A robotic mower cuts grass with one part, bolted under a motor's hub.

- Cutting circle at least 220 mm; a fixed guard stands at a radius of 131 mm.
- Seat: a flat face of 56 mm, with four M5 threads on a circle of 36 mm. A centring spigot of 19.9 mm stands 1.5 mm out of it and must not show below.
- Turns clockwise seen from above at 3,000 rpm, with up to 0.8 Nm.
- Meets overgrown grass, twigs and the odd stone. It should spring back rather than stay bent or shatter.
- Must run in balance and can be sharpened again.
- Stored wet.
- 2,000 a year, plus spares.

Hits on stones call for spring steel, laser-cut from strip that is already hardened, so no heat treatment can warp it. Two millimetres is enough to cover the spigot.

The shape is a star of four equal arms, 250 mm across, which balances by symmetry and shares the wear over four edges. It clears the guard by 6 mm. Each arm widens from 24 mm at the tip to 68 at the root, where a blow bends it most, and the corners between arms have a radius of 14 mm. Spinning itself adds only about 3 MPa there.

Each leading edge is ground at 25° over its outer 55 mm. The bevel is on top, so the sharp line lies at the lowest face and the cut is at the set height.

The middle hole is 20.2 mm and the screw holes 5.5, so the spigot centres it. Black zinc flake keeps off rust.

The model, in CadQuery:

```python
"""Blade."""

import math
import cadquery as cq

CLEAR = {2.9: 3.3, 3: 3.4, 3.9: 4.4, 4: 4.5, 4.8: 5.4, 5: 5.5, 6: 6.6}
BLADE_D, BLADE_T, BLADE_TIP_W, BLADE_ROOT, BLADE_BEVEL, BLADE_EDGE = 250, 2, 24, 34, 25, 55
BLADE_PCD = 36
BLADE_PILOT = 20

BLADE_TIP = math.sqrt(BLADE_D ** 2 - BLADE_TIP_W ** 2) / 2
BLADE_ARM = [(BLADE_TIP, -BLADE_TIP_W / 2), (BLADE_TIP, BLADE_TIP_W / 2), (BLADE_ROOT, BLADE_ROOT)]
BLADE_STAR = [(x * c - y * s, x * s + y * c) for c, s in [(1, 0), (0, 1), (-1, 0), (0, -1)] for x, y in BLADE_ARM]
BLADE_TIP_POINT = cq.Vector(BLADE_TIP, -BLADE_TIP_W / 2, 0)  # it turns clockwise, seen from above
BLADE_FLANK = (cq.Vector(BLADE_ROOT, -BLADE_ROOT, 0) - BLADE_TIP_POINT).normalized()  # the cutting edge runs inward this way

run = BLADE_T / math.tan(math.radians(BLADE_BEVEL))
edge = cq.Plane(origin=BLADE_TIP_POINT, xDir=BLADE_FLANK.cross(cq.Vector(0, 0, 1)), normal=BLADE_FLANK * -1)

blade = (
    cq.Workplane("XY")
    .polyline(BLADE_STAR)
    .close()
    .extrude(BLADE_T)
    .edges("|Z")
    .edges(cq.selectors.BoxSelector((-BLADE_ROOT - 5, -BLADE_ROOT - 5, -1), (BLADE_ROOT + 5, BLADE_ROOT + 5, BLADE_T + 1)))
    .fillet(14)
)
holes = (
    cq.Workplane("XY")
    .circle(BLADE_PILOT / 2 + 0.1)
    .polarArray(BLADE_PCD / 2, 45, 360, 4)
    .circle(CLEAR[5] / 2)
    .extrude(BLADE_T)
)
blade = blade.cut(holes)

bevel = (
    cq.Workplane(edge)
    .workplane(offset=-BLADE_EDGE)
    .polyline([(-run, -BLADE_T), (2 * run, 2 * BLADE_T), (-run, 2 * BLADE_T)])
    .close()
    .extrude(BLADE_EDGE + 5)
)
for k in range(4):
    blade = blade.cut(bevel.rotate((0, 0, 0), (0, 0, 1), 90 * k))

result = blade
```
